We need a right-handed propeller for a ducted thruster on an underwater vehicle. It should give about 400 N standing still, at 650 rpm and 12 N m, and it also runs backward. A stalled drive can reach 36 N m.

Distances run outward from the drive's flange. The flange is 50 mm across, with a 19.9 mm spigot 5 mm high and an M8 thread in its centre. Four M6 cap screws on a 17 mm radius stand up from it, with heads 10 mm across and 6 mm high. The duct is a plain 300 mm bore from 11 to 88 mm. Struts behind the blades end at 6 mm. A guard between 100 and 105 mm has an opening of 115 mm for the hub.

It meets sand and weed in fresh and sea water. Ten a year.

Twisted blades in such numbers suit printing: PA12 powder needs no tool and no supports, and doesn't corrode.

Five blades reach 148 mm from the axis, which leaves 2 mm to the duct. The pitch equals the diameter, 296 mm. The chord grows from 91 mm at half radius to about 117 mm at the tip, while the thickness falls from 7 to 3.5 mm. If the blades bore all the thrust, each would take 80 N about 70 mm out from the hub. That is 5.6 N m on a root of about 55 × 8.5 mm, or 8.5 MPa.

The flange's screw heads serve as drive dogs in four 10.6 mm pockets. At stall each takes 36 / 0.017 / 4 = 530 N, about 9 MPa on the nylon. So the central M8 screw only holds the propeller on. A 20.3 mm bore centres it.

The hub is 68 mm across, tapers to 54 mm and passes through the guard.

The model, in build123d:

```python
"""Right level propeller. The drive's flange lies at z = 300, and z runs outward."""

import math
from build123d import *

UP = Vector(0, 0, 1)
CLEAR = {3: 3.4, 4: 4.5, 5: 5.5, 6: 6.6, 8: 9, 10: 11, 12: 13, 20: 22}  # clearance holes
PROP_SHAFT_D, PROP_Z, SHAFT_END, DRIVE_PIN, DRIVE_PIN_Z = 16, 259, 310, (4, 24), 263
OUTPUT_END = 300
OUTPUT_SCREW_R = 17
REDUCER_SEAT = 284
OUTPUT_PILOT = (20, 5)
HUB_D = 68
HUB_TIP_D = 54
HUB_SINK = 6.6
BLADES = 5
TIP_GAP = 2
DUCT_HUB = (120, 20)
LEVEL_DUCT = dict(throat=150, belly=169, exit=160, inlet=258, outlet=400, hub=DUCT_HUB[0] / 2, strut=REDUCER_SEAT + DUCT_HUB[1] / 2, turn=45, screw=110, well=18)
LEVEL_PROP = dict(throat=LEVEL_DUCT["throat"], root=OUTPUT_END, blades=346, nose=445)


def at(point, way=UP, x=None):
    """A place whose z points along way."""
    return Plane(origin=Vector(point), z_dir=way, x_dir=x).location


def ring_of(radius, count, z=0, start=0):
    return [polar(radius, start + k * 360 / count, z) for k in range(count)]


def polar(radius, angle, z=0):
    return Vector(radius * math.cos(math.radians(angle)), radius * math.sin(math.radians(angle)), z)


def outline(*points):
    """A sketch through (x, y) corners; a third number rounds that corner."""
    with BuildSketch() as sketch:
        Polygon(*[p[:2] for p in points], align=None)
        for p in points:
            if len(p) == 3:
                fillet(sketch.vertices().sort_by_distance((*p[:2], 0))[0], p[2])
    return sketch.sketch


def symmetric(*points):
    """The right half of an outline, and its mirror image."""
    return outline(*points, *[(-p[0], *p[1:]) for p in reversed(points) if p[0]])


def turned(*points):
    """Revolves (radius, z) corners about z."""
    revolve(Plane.XZ * outline(*points), Axis.Z)


def boss(spots, d, length, way=UP, mode=Mode.ADD):
    with Locations(*[at(p, way) for p in spots]):
        Cylinder(d / 2, length, align=(Align.CENTER, Align.CENTER, Align.MIN), mode=mode)


def block(size, centre=(0, 0, 0), radius=0, mode=Mode.ADD):
    """A block that stands on centre, with upright corners of that radius."""
    x, y = size[0] / 2, size[1] / 2
    rounding = (radius,) if radius else ()
    extrude(Pos(centre) * symmetric((x, -y, *rounding), (x, y, *rounding)), size[2], mode=mode)


def holes(spots, d, depth, way=UP):
    """Holes that open toward way."""
    boss(spots, d, depth, -way, Mode.SUBTRACT)


OUTPUT_SCREWS = ring_of(OUTPUT_SCREW_R, 4)


def propeller(hand, throat, root, blades, nose):
    """Five blades whose pitch equals their diameter; hand is 1 for a right-handed one."""
    tip, r = throat - TIP_GAP, HUB_D / 2
    stations = [(r - 12, 44, 9), (0.5 * tip, 0.5 * tip + 17, 7), (0.75 * tip, 0.64 * tip + 14, 5), (tip + 1, 0.72 * tip + 10, 3.5)]  # radius, chord, thickness
    with BuildPart() as blade:
        for radius, chord, thickness in stations:
            with BuildSketch(Plane.YZ.offset(radius)):
                with Locations((0, blades)):
                    SlotOverall(chord, thickness, rotation=hand * math.degrees(math.atan(tip / math.pi / radius)))
        loft()
        boss([(0, 0, blades - 50)], 2 * tip, 100, mode=Mode.INTERSECT)
    with BuildPart() as part:
        turned((0, root), (r, root), (r, nose - 38), (HUB_TIP_D / 2, nose, 4), (0, nose))
        with PolarLocations(0, BLADES):
            add(blade.part)
        holes([(0, 0, nose)], CLEAR[8], nose - root)
        holes([(0, 0, nose)], 18, HUB_SINK)
        if root == PROP_Z:  # not used here: for a propeller that sits on a shaft with a cross pin
            holes([(0, 0, root)], PROP_SHAFT_D + 0.3, SHAFT_END - root, -UP)
            block((DRIVE_PIN[1] + 2, DRIVE_PIN[0] + 0.3, DRIVE_PIN_Z - root + 3), (0, 0, root), mode=Mode.SUBTRACT)
        else:  # the heads of four screws in the drive's flange are its drive dogs
            holes([(0, 0, root)], OUTPUT_PILOT[0] + 0.3, OUTPUT_PILOT[1] + 0.5, -UP)
            holes([p + UP * root for p in OUTPUT_SCREWS], 10.6, 6.5, -UP)
    return part.part


result = propeller(1, **LEVEL_PROP)
```
